- Job: front or rear top member of a welded steel bench frame. It carries one edge of a wooden worktop.
- Datum: the rail's left end, at the inner face of the left leg.
- Legs: 30 mm square, inner faces 672 mm apart. The rail's top is level with theirs.
- Worktop: an 18 mm MDF board lies on top. It has pilot holes at 86, 336 and 586 mm for 4.8 x 16 mm pan-head tapping screws, driven from below.
- A 30 mm square post hangs from the underside at 235 mm.
- Worst load: 340 N down at mid-length, from a 240 N battery pack right over the rail, worktop and glass, and the post.
- Dry workshop; coated together with the frame.
- 400 a year.

A closed section welds squarely between the legs and matches their 30 mm faces, so I saw the rail from 30 x 30 x 1.5 mm S235 tube, 672 mm long.

The 16 mm screws are shorter than the tube is high. Each passes through an 11 mm hole in the lower wall, which lets the 9.5 mm head in, and bears on the upper wall through a 5.5 mm hole. That leaves 14.5 mm of screw in the 18 mm board, and tightening doesn't squeeze the tube.

The middle hole sits where bending is greatest. Taken as simply supported, the rail sees 340 x 672 / 4 = 57,000 N mm there. On the drilled section, with a modulus of about 1,100 mm³, that is 52 MPa, well below the 235 MPa yield. The holes are drilled in a jig before welding, and the rail is powder coated with the frame.

CAD program (CadQuery, mm):

```python
"""Long rail, drawn standing on its left end: z runs along the rail from there, and its top faces +y."""

import cadquery as cq

TAPPER = {2.9: (2.3, 3.2), 3.9: (3.1, 4.5), 4.8: (3.5, 5.5)}  # ISO 7049 tapping screws: pilot, clearance
TUBE = 30
TUBE_WALL = 1.5
TUBE_R = 2
LEG_X = 351
LONG_L = 2 * LEG_X - TUBE
TOP_SCREW_X = (-250, 0, 250)
DRIVER_HOLE = 11


def rounded_bar(width, radius, length):
    return cq.Workplane("XY").rect(width, width).extrude(length).edges("|Z").fillet(radius)


def make_long_rail():
    bore = rounded_bar(TUBE - 2 * TUBE_WALL, TUBE_R - TUBE_WALL, LONG_L)
    return (
        rounded_bar(TUBE, TUBE_R, LONG_L)
        .cut(bore)
        .copyWorkplane(cq.Workplane("XZ", origin=(0, -TUBE / 2, 0)))
        .pushPoints([(0, LONG_L / 2 + x) for x in TOP_SCREW_X])
        .cboreHole(TAPPER[4.8][1], DRIVER_HOLE, TUBE_WALL)  # the screw passes, and bears on the upper wall
    )


result = make_long_rail()
```
